A child's shin rests against a cuff on a powered leg orthosis, and the drives cut out when the cuff feels 150 N. This piece is the soft face between the shin and a rigid plate, which will be cut to the same outline. An M5 stud comes through the plate's centre and ends about flush with its face, and the strap that closes round the calf is 50 mm wide and leaves 84 mm across the leg. It touches skin or thin clothing and gets sweaty; 600 a year.

The pad must spread 150 N over a bony shin. I make it 70 × 50 mm: as high as the strap, and 14 mm narrower than the space inside it. After the corners and the hole, about 3,330 mm² remain, so the pressure at cut-out would be 150 / 3,330 = 0.045 N/mm² if the whole face bore evenly. But a shin is round and bears on a strip. If that is 35 mm wide, it has 35 × 50 − 113 = 1,637 mm², and the mean pressure is 150 / 1,637 = 0.092 N/mm², with about half as much again, 0.14 N/mm², along the shin's crest.

The material is closed-cell foam, which doesn't soak up sweat. At 10 mm thick it is cut flat from sheet by laser, so it needs no mould.

The corners have an 8 mm radius, so no sharp corner presses into the leg. A 12 mm hole in the middle keeps the foam off the stud's end. It goes right through, so only air lies between steel and skin there: 10 mm without load, and less as the foam squashes. The foam must therefore be a grade that squashes by no more than half at 0.14 N/mm², which leaves about 5 mm under the shin's crest at cut-out.

CAD program (CadQuery, mm):

```python
"""Shin pad."""

import cadquery as cq

STRAP_W = 50
SHIN_PAD_W = 70
SHIN_PAD_T = 10

pad = (
    cq.Workplane("XY")
    .box(SHIN_PAD_W, STRAP_W, SHIN_PAD_T, centered=(True, True, False))
    .edges("|Z")
    .fillet(8)
    .faces(">Z")
    .workplane(origin=(0, 0, SHIN_PAD_T))
    .hole(2 * 6)
)

result = pad
```
